A carrying handle on a 1.5 kg robot is a 6 mm round bar held over the roof by a foot at each end; this is the left one. The datum is the point on the roof midway along the bar and straight under it. The bar's axis runs crosswise, 5 mm above the roof, and ends 33 mm from the datum. An M3 screw comes up through the roof 30 mm out and threads into the bar.

The roof also has a blind hole, 3.3 mm wide and 3 mm deep, 36 mm out and 3 mm ahead of the bar. A cover ends 8.3 mm ahead of the bar's line. Fingers need the middle 23 mm on this side clear. A 100 N pull on the handle, off its middle, puts up to 88 N at this end. The robot is used outdoors, and 20 of these are made a year.

The screw passes through the foot and into the bar, so the pull goes from the bar through the screw into the roof, and the foot only spaces the bar off the roof. Sintered PA12 is enough for that, and gives the blind socket and the curved outside without a tool. It is printed with the socket upright, which keeps the socket round.

The socket is 6.3 mm across, for 0.3 mm of play on the bar, and 6.8 mm deep, so the bar's end stays 0.3 mm short of its floor. A chamfer leads the bar in. One screw alone would let the foot turn, so a 3 mm peg, 2 mm long, drops into the roof's hole.

The inner face stands 26.5 mm out, clear of the fingers. An arch of 5.5 mm radius wraps the bar and sweeps down to a toe 8 mm ahead, just short of the cover. The outer face leans in toward the top and the stern, and leaves no square corner to catch.

The model, in FreeCAD:

```python
"""Left handle foot."""

import math
import FreeCAD as App
import Part
from FreeCAD import Vector

GAP = 0.3  # round sintered faces that locate something; they stray by 0.25
LEAD = 0.4  # lead-in chamfers
M3_CLEAR = 3.4
BAR_D = 6
BAR_H = 5
FOOT_R = 5.5
FOOT_TOE = 8
FOOT_SWEEP_R = 9
FOOT_FROM, FOOT_TO, FOOT_TAPER, FOOT_LEAN = 26.5, 42, 25, 13  # its outer face runs in toward the stern and the top
BAR_HALF, FOOT_SCREW_X, PEG_AT, PEG_D, PEG_L = 33, 30, (36, -3), 3, 2

X = Vector(1, 0, 0)


def tan(degrees):
    return math.tan(math.radians(degrees))


def on_arch(degrees):
    """A point on the arch over the bar."""
    a = math.radians(degrees)
    return Vector(FOOT_FROM, FOOT_R * math.cos(a), BAR_H + FOOT_R * math.sin(a))


arch_start, arch_end = on_arch(0), on_arch(170)
toe_top = Vector(FOOT_FROM, -FOOT_TOE, 1)
arch = Part.Arc(arch_start, on_arch(85), arch_end).toShape()

# the sweep is hollow: its middle lies inward of the chord
chord = toe_top - arch_end
sagitta = FOOT_SWEEP_R - math.sqrt(FOOT_SWEEP_R**2 - (chord.Length / 2) ** 2)
sweep_mid = (arch_end + toe_top) * 0.5 + X.cross(chord).normalize() * sagitta
sweep_down = Part.Arc(arch_end, sweep_mid, toe_top).toShape()

base = Part.makePolygon([
    toe_top,
    Vector(FOOT_FROM, -FOOT_TOE, 0),
    Vector(FOOT_FROM, FOOT_R, 0),
    arch_start,
])
profile = Part.Wire([arch, sweep_down] + base.Edges)
foot = Part.Face(profile).extrude(X * (FOOT_TO - FOOT_FROM))

outside = Part.makeBox(60, 60, 30, Vector(-30, -30, 0))
outside.Placement = App.Placement(
    Vector(FOOT_TO, -FOOT_TOE, 0),
    App.Rotation(Vector(0, 0, 1), Vector(1, tan(FOOT_TAPER), tan(FOOT_LEAN))),
)
foot = foot.cut(outside)

bar_end = Vector(FOOT_FROM, 0, BAR_H)
sink_r = BAR_D / 2 + LEAD
foot = foot.cut(Part.makeCylinder((BAR_D + GAP) / 2, BAR_HALF + GAP - FOOT_FROM, bar_end, X))
foot = foot.cut(Part.makeCone(sink_r, 0, sink_r, bar_end, X))

peg = Part.makeCylinder(PEG_D / 2, PEG_L, Vector(*PEG_AT, -PEG_L))
peg = peg.makeChamfer(LEAD, [min(peg.Edges, key=lambda e: e.CenterOfMass.z)])
foot = foot.fuse(peg).removeSplitter()

# the screw goes on into the bar
foot = foot.cut(Part.makeCylinder(M3_CLEAR / 2, BAR_H, Vector(FOOT_SCREW_X, 0, 0)))

result = foot
Part.show(result)
```
